A servo motor's holding brake squeezes a steel disc between two flat steel plates with 1,430 N. The disc needs a friction ring on each face, and this is that ring. Together the two must hold at least 50 N m.

Measured from the shaft's axis, the disc is 132 across and its toothed bore reaches radius 39.4. Three posts stand just outside, with their inner sides at radius 67.5. One plate has a 68 bore, the other 84; both are 156 across.

The brake mostly holds a stopped arm, dry, at up to 120 °C. The magnet can follow 0.3 of wear in all. Keep each ring under 3 thick. We need 12,000 a year.

Torque grows with radius, so the ring sits as far out as the disc allows: 132 outside and 110 inside. Its mean radius is 60.5. At a friction of 0.35, each face gives 0.35 × 1,430 × 0.0605 = 30 N m, so the pair holds 60.

The band is 11 wide, with an area of 4,180 mm². That makes the pressure only 0.34 MPa.

The material is a filled phenolic compound, which grips dry steel and stands the heat. It is pressed from a weighed charge, then faced to 2 thick so that both rings bear evenly. Two millimetres is ample when the magnet can follow only 0.3 of wear.

The ring has no holes or grooves. It is bonded over its whole back.

The model, in build123d:

```python
"""Brake lining."""

import math
from build123d import *

DISC_D = 132
LINING_BORE = 110
LINING_T = 2


def outline(points, plane=Plane.XY):
    """A polygon; a third number rounds that corner."""
    with BuildSketch(plane) as sketch:
        Polygon(*[p[:2] for p in points], align=None)
        for radius in sorted({p[2] for p in points if len(p) == 3}):
            fillet([v for v in sketch.vertices() if any(p[2:] == (radius,) and math.dist(p[:2], (v.X, v.Y)) < 1e-4 for p in points)], radius)
    return sketch.sketch


def profile(points):
    """Half a section, as (radius, z), to revolve about z."""
    return outline(points, Plane.XZ)


def ring(outside, bore, start, end, edge=0.0, inner_edge=0.0):
    """Half the section of a ring, with chamfers outside and in the bore."""
    a, b = bore / 2, outside / 2
    points = [(a, start + inner_edge), (a + inner_edge, start), (b - edge, start), (b, start + edge),
              (b, end - edge), (b - edge, end), (a + inner_edge, end), (a, end - inner_edge)]
    return profile(list(dict.fromkeys(points)))


with BuildPart() as lining:
    revolve(ring(DISC_D, LINING_BORE, 0, LINING_T), Axis.Z)

result = lining.part
```
